Inside the dirty-water tank of a cleaning machine, a tall suction pipe stands almost free and sways when the water sloshes. Tie its upper part to the water inlet beside it.

Take the suction pipe's axis as datum. It is PVC, 50 mm outside. The inlet's upright end is 155 mm to the right and 30 mm to the rear. It is 38 mm outside, above a shoulder of 42 mm that the tie can rest on. A debris basket, 80 mm across, is then pushed onto the inlet and sits directly on the tie. A fixed upright strut of the tank, 40 mm outside, stands 130 mm to the left of the datum and 170 mm to the rear.

Slosh pushes the pipe with up to 30 N, from any side. Everything goes in through a round neck of 260 mm. The water is dirty and holds detergent. We build 150 a year.

Two rings joined by a bar, and an arm with a fork, hold the pipe against a push from any side. They are one plate, cut flat from 4 mm ABS. The offcuts of body panels serve, and ABS stands the water and can be cemented to the PVC pipe.

The holes are 50.4 and 38.4 mm, so the stay slides down over both pipes. It is glued to the suction pipe only. On the inlet it lies between shoulder and basket, which keeps the inlet free to come apart.

Each ring is about 9 mm wide, and the bar and the arm 30 mm. Pulled by 30 N, the two sides of a ring share 70 mm², or 0.4 MPa. With the bar alone, a push across it would swing the pipe freely round the inlet, and slosh comes from any side. So the arm reaches 214 mm from the suction pipe to the tank's 40 mm strut. Pushed by 30 N across the bar, 158 mm from the inlet, the pipe loads the fork, which has a lever of 284 mm about the inlet, with 30 × 158 / 284 = 17 N. That bends the arm with 6 MPa, and the pipe gives about 3 mm. Sway that way is still to be tested.

The fork is 42 mm wide inside and open at its end, so it slides onto the strut, and the two rings keep it there. The stay is about 385 mm long and 168 mm wide. It goes through the neck tilted, fork first, onto the strut and then down over both pipes.

CAD program (FreeCAD, mm):

```python
"""Pipe stay."""

import math

import FreeCAD as App
import Part
from FreeCAD import Vector

SKIN = 4
LID_Y = 450
HOSE_D = 38
VACUUM_AT = (-95, LID_Y)
STANDPIPE = (50, 2)
TIE = (40, 3.7)
STRUT_AT = (-225, 280)  # the tank's upright tie that the fork holds
RISER_AT = (60, 49)
RISER_END = 370
ELBOW_REACH = 50


def disc(d, spot):
    return Part.makeCylinder(d / 2, SKIN, Vector(*spot, 0))


def heading(spot):
    """The turn about z that points x from the standpipe to the spot."""
    angle = math.degrees(math.atan2(spot[1] - VACUUM_AT[1], spot[0] - VACUUM_AT[0]))
    return App.Rotation(Vector(0, 0, 1), angle)


BASKET_AT = (RISER_AT[0], RISER_END + ELBOW_REACH)


def make_pipe_stay():
    """Steadies the standpipe on the inlet and on a strut of the tank against the slosh.

    The standpipe is the suction pipe. Its axis is at x = -95, y = 450, with x to the right and y forward.
    """
    solids, cuts = [], []
    for spot in (BASKET_AT, STRUT_AT):
        arm = Part.makeBox(math.dist(VACUUM_AT, spot), 30, SKIN, Vector(0, -15, 0))
        place = App.Placement(Vector(*VACUUM_AT, 0), heading(spot))
        solids.append(arm.transformed(place.toMatrix()))
    for d, spot in ((STANDPIPE[0], VACUUM_AT), (HOSE_D, BASKET_AT)):
        solids.append(disc(d + 18, spot))
        cuts.append(disc(d + 0.4, spot))

    # The fork opens away from the standpipe, so that it slides onto the strut
    place = App.Placement(Vector(*STRUT_AT, 0), heading(STRUT_AT))
    size = TIE[0] + 20
    fork = Part.makeBox(size, size, SKIN, Vector(-size / 2, -size / 2, 0))
    fork = fork.makeFillet(4, [e for e in fork.Edges if e.BoundBox.ZLength > SKIN / 2])
    solids.append(fork.transformed(place.toMatrix()))
    gap = TIE[0] + 2
    mouth = Part.makeBox(size, gap, SKIN, Vector(0, -gap / 2, 0))
    cuts.append(mouth.transformed(place.toMatrix()))
    cuts.append(disc(gap, STRUT_AT))

    piece = solids[0].multiFuse(solids[1:]).removeSplitter()
    for tool in cuts:
        piece = piece.cut(tool)
    return piece.removeSplitter()


result = make_pipe_stay()
Part.show(result)
```
